This is the right-hand side member of a sweeper's upper frame: it holds up the roof and the side skin. x runs rearward from the rear axle, z up from the road.

It stands against deck edges at y 526: one at z 470 to 478 near the nose, one at z 779 to 784 near the tail. Collars on the skin end at y 556. They need M6 screws from inside at (x 0, z 1145), (340, 1145) and (494, 340), and a door magnet needs one at (-1165, 720). Screw heads are 10 mm across. Roof cross tubes rest on top at z 1160. The skin's side outline has outside corners of 225 mm radius at the front top and 100 mm at the rear top, and the member must follow inside it. A post supports it at x -63. Someone leaning into the open door puts 300 N halfway along the front span. One per machine, 200 a year.

Decks at y 526 and collars at y 556 leave 30 mm, so I take 30 x 30 x 2 mm square tube in S235. The front span is 1,102 mm; 300 N at its middle gives 83 N m and 46 MPa.

Front post, roof rail and rear post are one bent tube. Two mitred corners would mean four more cuts and two welds to hold square, right where the skin sits close. The bends have centreline radii of 210 mm in front and 90 mm behind, so the tube stays inside the skin's rounded corners. The posts run down to z 345 and z 300, past both decks, for welding.

Each of the four screw holes is 6.6 mm through, opened to 12 mm in the inner wall. The head passes in and bears on the outer wall.

The part in build123d (millimetres):

```python
"""Right hoop. x and z are the machine's; y = 0 is the tube's own middle, which stands at y 541 in the machine."""

from math import radians, sin, tan
from build123d import *

TUBE, TUBE_WALL, ACCESS_D = 30, 2, 12  # a screw's head passes the near wall and bears on the far one
HOOP = [(-1165, 345), (-1165, 1145, 210), (494, 1145, 90), (494, 300)]
WAIST_BOLT_Z = 535
QUARTER_COLLARS = [(90, WAIST_BOLT_Z), (0, HOOP[1][1]), (340, HOOP[1][1]), (HOOP[3][0], 340)]
MAGNET_Z = 720
CUT = Mode.SUBTRACT


def left(y):
    """The upright plane y to the left of the middle; its sketches are drawn in x and z."""
    return Plane.XZ.offset(y)


def path(corners, closed=False):
    """Straights through the corners (u, v) or (u, v, radius), with the corners rounded."""
    points, stops = [Vector(*c[:2]) for c in corners], []
    for k, (p, corner) in enumerate(zip(points, corners)):
        if len(corner) < 3 or corner[2] <= 0:
            stops.append([p])
            continue
        back, on = (points[k - 1] - p).normalized(), (points[(k + 1) % len(points)] - p).normalized()
        half, r = radians(back.get_angle(on)) / 2, corner[2]
        stops.append([p + back * (r / tan(half)), p + (back + on).normalized() * (r / sin(half) - r), p + on * (r / tan(half))])
    edges = []
    for stop, following in zip(stops, stops[1:] + (stops[:1] if closed else [])):
        if len(stop) == 3:
            edges.append(Edge.make_three_point_arc(*stop))
        if (stop[-1] - following[0]).length > 1e-6:
            edges.append(Edge.make_line(stop[-1], following[0]))
    return Wire(edges)


def turning(corners):
    """1 for corners that run anticlockwise, -1 for clockwise."""
    return 1 if sum(a[0] * b[1] - a[1] * b[0] for a, b in zip(corners, [*corners[1:], corners[0]])) > 0 else -1


def outline(corners):
    return Face(path(corners[:: turning(corners)], closed=True))


def rect(us, vs, r=0):
    return [(us[0], vs[0], r), (us[1], vs[0], r), (us[1], vs[1], r), (us[0], vs[1], r)]


def centred(u, v, length, height, r=0):
    return rect((u - length / 2, u + length / 2), (v - height / 2, v + height / 2), r)


def discs(centres, d, plane, depth, mode=Mode.ADD):
    faces = [plane * Pos(*c) * Face(Wire.make_circle(d / 2)) for c in centres]
    return extrude(faces, depth, dir=plane.z_dir, mode=mode)


def holes(centres, d, plane, depth):
    return discs(centres, d, plane, depth, CUT)


def box_section(w, h, wall):
    return outline(centred(0, 0, w, h, 2 * wall)) - outline(centred(0, 0, w - 2 * wall, h - 2 * wall, wall))


side = 1

bolts = [*QUARTER_COLLARS[1:], (HOOP[0][0], MAGNET_Z)]
with BuildPart() as tube:
    sweep(Pos(HOOP[0][0], 0, HOOP[0][1]) * box_section(TUBE, TUBE, TUBE_WALL), Plane.XZ * path(HOOP))
    holes(bolts, 6.6, left(-TUBE), 2 * TUBE)
    holes(bolts, ACCESS_D, left(min(side, 0) * TUBE), TUBE)

result = tube.part
```
